Electricians open this cover on a machine's control box a few times a year; operators use the two buttons on it daily. Datum: the middle of its lower edge; x sideways, z up.

- Box front: 440 x 250 mm, with 24 mm lips along top and bottom
- Six M4 nuts in the lips, at x = -195, 0 and 195, z = 14 and 236; after welding they may sit 0.4 mm off
- It carries an emergency stop with a 40 mm head and a reset button with a 30 mm collar, both for 22 mm holes and 37 mm deep behind the door
- Room for them: x from -175 to -65, z from 150 to 210, 40 mm deep
- An M4 earth screw at x = -100, z = 50
- Number needed: 200 a year

The box already has lips for the cover to lie on, so the door can stay a flat 1.5 mm sheet of DC01, 440 x 250 mm, laser-cut with no bends. Six screws hold it and there is no hinge, which suits a cover that is rarely opened.

Its screw holes are 5 mm for M4. That gives 0.5 mm of play all round, enough for nuts that moved while the box was welded.

The buttons sit at the same height, 180 mm up, at x = -150 and -90. At 60 mm apart they leave 25 mm between the stop's head and the reset's collar, so a hand that strikes the stop doesn't press the other. The holes are 22.5 mm.

The earth screw has its own 4.5 mm hole, and the powder coat is masked there to give bare metal. The corners have a 3 mm radius, and the outer edges are broken by 0.3 mm.

The model, in CadQuery:

```python
"""Box door."""

import cadquery as cq

CLEAR = {3: 3.4, 4: 4.5, 5: 5.5, 6: 6.6, 8: 9, 10: 10.5}
SHEET = 1.5
EDGE_BREAK = 0.3  # on the cut edges that a hand meets, where the piece is too large to tumble
BOX_L = 440
BOX_H = 250
DOOR_HOLES = [(x, z) for x in (-195, 0, 195) for z in (14, BOX_H - 14)]
STOP_BUTTON, RESET_BUTTON = (-150, 180), (-90, 180)
EARTH_X, EARTH_Z = (-170, -192, -100, -80), 50  # one screw each for mains, box, door and drive

door = (
    cq.Workplane("XZ")
    .moveTo(0, BOX_H / 2)
    .rect(BOX_L, BOX_H)
    .extrude(-SHEET)
    .edges("|Y")
    .fillet(3)
    .faces("<Y or >Y")
    .edges()
    .chamfer(EDGE_BREAK)
)

# Holes that are cut with the outline.
holes = (
    cq.Workplane("XZ")
    .pushPoints(DOOR_HOLES)
    .circle(5 / 2)
    .pushPoints([STOP_BUTTON, RESET_BUTTON])
    .circle(22.5 / 2)
    .pushPoints([(EARTH_X[2], EARTH_Z)])
    .circle(CLEAR[4] / 2)
    .extrude(-SHEET)
)

result = door.cut(holes)
```
